Each digit of a hand exoskeleton has a root link that slides in and out as the knuckle bends, and this rod alone guides it. Measured from the front face of the aluminium fork that holds the rod in a hole 2.03 mm wide and 6 mm deep, the link's two plain bushes, 2.03 mm in bore and 10 mm long over both, travel with their rear end from 0 to 26 mm, and must stay fully on the rod without its showing ahead of them at full reach; another part ends the slide. We need 1,500 a year, to live with sweat and to take a sideways bending moment of up to 720 N·mm at the fork's face.

The bending moment settles the material. A 2 mm rod has a section modulus of π × 2³ / 32 = 0.785 mm³, so 720 N·mm gives about 920 MPa. Ordinary stainless bar would stay bent; hard-drawn 301 spring wire, at roughly 1,700 MPa tensile, does not, and it resists sweat.

The length is the sum of what the rod must fill: 6 mm in the fork, 26 mm of travel and 10 mm of bushes, 42 mm in all. Its end is then flush with the front bush at full reach.

Wire of 2.00 mm needs no more than straightening, cutting and a 0.2 mm chamfer at both ends, which leads it into the bushes. It has no head, as another part ends the slide. The 0.03 mm of play in the fork's hole leaves room for retaining compound.

The part in build123d (millimetres):

```python
"""Guide rod: straight spring wire without a head. Z runs forward from its rear end, which lies at the bottom of the fork's hole, 6 mm behind the face that the hole opens in."""

import functools
from build123d import *

SLIDE = (-5, 21)
DOWEL_D = 2
ROD_SEAT = 6
GUIDE_L = 10
EYE_L = 3


@functools.cache
def outline(*corners):
    """A face through corners (x, y) or (x, y, radius)."""
    with BuildSketch(mode=Mode.PRIVATE) as face:
        with BuildLine():
            Polyline([c[:2] for c in corners], close=True)
        make_face()
        for c in corners:
            if len(c) > 2:
                fillet(face.vertices().sort_by_distance(c[:2])[0], c[2])
    return face.sketch


def turned(*profile):
    """A round piece about Z from corners (radius, z)."""
    with BuildPart() as piece:
        revolve(Plane.XZ * outline(*profile), Axis.Z)
    return piece.part


ROD_L, GUIDE_ROD_L = (ROD_SEAT + length + SLIDE[1] - SLIDE[0] for length in (EYE_L, GUIDE_L))
length = GUIDE_ROD_L

result = turned((0, 0), (DOWEL_D / 2 - 0.2, 0), (DOWEL_D / 2, 0.2), (DOWEL_D / 2, length - 0.2), (DOWEL_D / 2 - 0.2, length), (0, length))
```
